This pinion drives the output wheel of a hobby servo, so it is the hardest-worked small gear in it. Measure from the free face of the bronze wheel that it is pressed into, along the common axis.

That wheel is 2.28 mm thick with a 5 mm bore, and brings in 0.55 N m at stall. The output wheel has 42 teeth, module 0.4, 20 degrees and a shift of −0.3. It stands 11 mm away and spans 2.78 to 6.78 mm. The tangential force between the teeth is 199 N. The pinion turns freely on a fixed, hardened 2 mm pin, at up to 370 rpm, and rests on another gear's end at 6.78 mm. It runs in grease. One per servo, 100,000 a year.

Centres of 11 mm at module 0.4 leave 13 teeth for the pinion. Its teeth work 3.2 times as often as the wheel's, so it is 42CrMo4 bar, quenched and tempered to 30 HRC, then turned, reamed and hobbed. The root stress is 199 / (4 x 0.4 x 0.33) = 377 MPa by Lewis. A shift of +0.3 avoids undercut, which needs 0.24 at 13 teeth.

The teeth run the full 6.78 mm. Over the first 2.28 mm they are turned down to 5.06 mm, and these stubs bite into the wheel's 5 mm bore. The full teeth behind them form the shoulder, so no separate key is needed.

The press squeezes the spigot, so the bore there is relieved to 2.15 mm. The pin runs in the 2.03 mm bore under the full teeth, where most of the load is.

The part in CadQuery (millimetres):

```python
"""Third pinion."""

import math
import cadquery as cq

THIRD_PINION = (0.4, 13, 0.3)
PRESSURE_ANGLE = 20
BACKLASH = {0.3: 0.02, 0.4: 0.016}  # taken off each tooth, by module: room for the moulded centres, and least where the horn feels it


def tip_d(gear):
    module, count, shift = gear
    return module * (count + 2 + 2 * shift)


LEAD_IN = 0.3
LEAD_RISE = 0.17
END_PLAY, GEAR_GAP = 0.1, 0.3  # at each end of each stack of gears, and round the teeth
FACE_GAP = GEAR_GAP + 2 * END_PLAY  # between gears on different axes, so that the gap is left when both have floated
PINION_BORE, SPIGOT_BORE, PRESS = 2.03, 2.15, 0.06  # the press closes a spigot by up to 0.04, so the pin runs only under the teeth
THIRD_FACE = 2.28
OUTPUT_FACE = 4
THIRD_PINION_FACE = OUTPUT_FACE + FACE_GAP
LARGE_SEAT = 5


def polar(radius, angle):
    return radius * math.cos(angle), radius * math.sin(angle)


def teeth(gear):
    """Outline of an involute gear with a tooth on +x."""
    module, count, shift = gear
    alpha = math.radians(PRESSURE_ANGLE)
    base, tip = module * count / 2 * math.cos(alpha), tip_d(gear) / 2
    root = tip - 2.25 * module
    thickness = module * (math.pi / 2 + 2 * shift * math.tan(alpha)) - BACKLASH[module]

    def half_angle(radius):
        roll = math.acos(min(base / radius, 1))
        return thickness / (module * count) + math.tan(alpha) - alpha - math.tan(roll) + roll

    foot = max(base, root)
    flank = (foot + tip) / 2
    pitch = 2 * math.pi / count
    outline = cq.Workplane("XY").moveTo(*polar(root, -half_angle(foot)))
    for k in range(count):
        middle = k * pitch
        if foot > root:
            outline = outline.lineTo(*polar(foot, middle - half_angle(foot)))
        outline = (
            outline
            .threePointArc(polar(flank, middle - half_angle(flank)), polar(tip, middle - half_angle(tip)))
            .threePointArc(polar(tip, middle), polar(tip, middle + half_angle(tip)))
            .threePointArc(polar(flank, middle + half_angle(flank)), polar(foot, middle + half_angle(foot)))
        )
        if foot > root:
            outline = outline.lineTo(*polar(root, middle + half_angle(foot)))
        outline = outline.threePointArc(
            polar(root, middle + pitch / 2), polar(root, middle + pitch - half_angle(foot))
        )
    return outline.close()


def turned(points):
    """A solid turned about the z axis from (radius, z) points."""
    return cq.Workplane("XZ").polyline(points).close().revolve(360, (0, 0), (0, 1))


def seat(diameter, depth, rise):
    """A round seat with a lead-in at its mouth; it runs up from z = 0, or down for a negative depth."""
    way = math.copysign(1, depth)
    return turned([(0, 0), (diameter / 2 + rise, 0), (diameter / 2, way * LEAD_IN), (diameter / 2, depth), (0, depth)])


gear = THIRD_PINION
face = THIRD_PINION_FACE
bore = LARGE_SEAT
spigot_l = THIRD_FACE

spigot, tip, top = (bore + PRESS) / 2, tip_d(gear) / 2, spigot_l + face
blank = turned([
    (0, 0),
    (spigot - LEAD_RISE, 0),
    (spigot, LEAD_IN),
    (spigot, spigot_l),
    (tip - LEAD_IN + face, spigot_l),
    (tip - LEAD_IN, top),
    (0, top),
])

result = (
    teeth(gear)
    .extrude(top)
    .intersect(blank)
    .cut(seat(SPIGOT_BORE, spigot_l, LEAD_RISE))
    .cut(seat(PINION_BORE, -face, LEAD_RISE).translate((0, 0, top)))
)
```
